Each pair of wheels on a small toy car shares one plain shaft that turns in 2.2 mm holes, chamfered 0.3 mm at each face, through two wooden rails. The rails' outer faces are 65 mm apart, and the wheels need 2 mm of total side play. Each wheel has a blind bore, 2.2 mm wide at its mouth and 1.94 ±0.032 mm over its last 6 mm, with its floor 9 mm from the hub's inner end and the tyre's contact line 5.8 mm from that end. On one shaft a gear with a bore of 1.94 ±0.032 mm sits between the rails. A wheel carries up to 20.4 N, and the driven shaft passes 4.7 mN·m at stall. Parts are pressed on against a table. The car sees damp summer air. The yearly need is 100,000.

The length follows from the stack: 65 + 2 + 2 × 9 = 85 mm. With the ends against the wheels' bore floors, the side play comes out right without a gauge.

A 2 mm diameter runs with 0.2 mm of clearance in the rails and is tight in the bores. Held to ±0.015 mm, it is 0.013 to 0.107 mm larger than the bore before plating, so plain wire needs no knurl or flat.

With the shaft pushed to one side and 0.3 mm lost to the rail's chamfer, the wheel load acts 8.1 mm from its support. The stress is 20.4 × 8.1/0.785 = 211 MPa, which calls for steel; drawn 23MnB4 wire carries it.

A header crops the wire and points both ends with 0.3 mm chamfers. The 1.4 mm tips then find the bores easily. Nickel plating protects against rust.

The model, in build123d:

```python
"""Axle."""

from build123d import *

LEAD_IN = 0.3  # chamfer of the shaft's ends
AXLE_D = 2
AXLE_L = 85

with BuildPart() as axle:
    Cylinder(AXLE_D / 2, AXLE_L)
    chamfer(axle.edges().filter_by(GeomType.CIRCLE), LEAD_IN)

result = axle.part
```
